This shaft brings the drive for a robot's gripper through the middle of the wrist's tilt unit. All positions are in mm along it, from the point where it crosses the gripper's axis.

- A spur gear is keyed on from −138 to −115 and rests against the first bearing.
- Ball bearings with a 15 bore: −115 to −110, −39 to −30 and 88 to 97. The middle one floats in its housing; the last one locates the shaft.
- A mitre gear with a 15 bore, pitch diameter 50, is keyed on from 19 to 44. A shim and a loose spacer fill the space from there to 88.
- Between the first two bearings the shaft runs through a hole of Ø20.
- Keys are 5 × 5 × 18.
- Peak torque 13.8 Nm in both directions, at up to 1,920 rpm, in grease.
- Everything must slide on from the ends.
- We build 400 a year.

Three bearings and two gears all have a 15 mm bore, so the shaft is Ø15 with one thicker part between −30 and 19. That part is Ø18 and gives two shoulders, one for the middle bearing and one for the mitre gear. Each piece then slides on from its own end. Ø18 is also the bar's own size: I turn both ends of a bright C45 bar and leave its middle alone.

The shaft is 235 mm long, flush with the spur gear at one end and with the last bearing at the other. Two keyways of 18 mm lie at −127 and 31.

Torsion at peak is 16 × 13,800/(π × 15³) = 21 MPa. The mitre gear pushes sideways with about 640 N, which bends the shaft by 20 Nm between its bearings, or 60 MPa on the full Ø15 and about 80 MPa at the keyway. C45 carries that unhardened, since nothing slides on the shaft.

The part in CadQuery (millimetres):

```python
"""Spin shaft."""

import cadquery as cq

KEY = (5, 5, 3)  # width, height, depth in the shaft
KEY_LENGTH = 18
BEARING_WIDTH = 9  # 6002
SPIGOT_HEIGHT = 10
MITRE_BORE = 15
MITRE_FRONT = 19  # from the apex
SPIN_END = 138
J4_OUT_Y = -40
HAND_FACE = 88
SPIN_KEY = 127
SPIN_SHOULDER = J4_OUT_Y + SPIGOT_HEIGHT
SHOULDER_D = 18
LEAD = 0.5

shaft = (
    cq.Workplane("XY", origin=(0, 0, -SPIN_END))
    .circle(MITRE_BORE / 2)
    .extrude(SPIN_END + HAND_FACE + BEARING_WIDTH)
    .faces("<Z or >Z")
    .edges()
    .chamfer(LEAD)
)

shoulder = (
    cq.Workplane("XY", origin=(0, 0, SPIN_SHOULDER))
    .circle(SHOULDER_D / 2)
    .extrude(MITRE_FRONT - SPIN_SHOULDER)
    .faces("<Z or >Z")
    .edges()
    .chamfer(LEAD)
)

keyways = (
    cq.Workplane("YZ", origin=(MITRE_BORE / 2 - KEY[2], 0, 0))
    .pushPoints([(0, -SPIN_KEY), (0, 31)])
    .slot2D(KEY_LENGTH, KEY[0], 90)
    .extrude(KEY[1])
)

result = shaft.union(shoulder).cut(keyways)
```
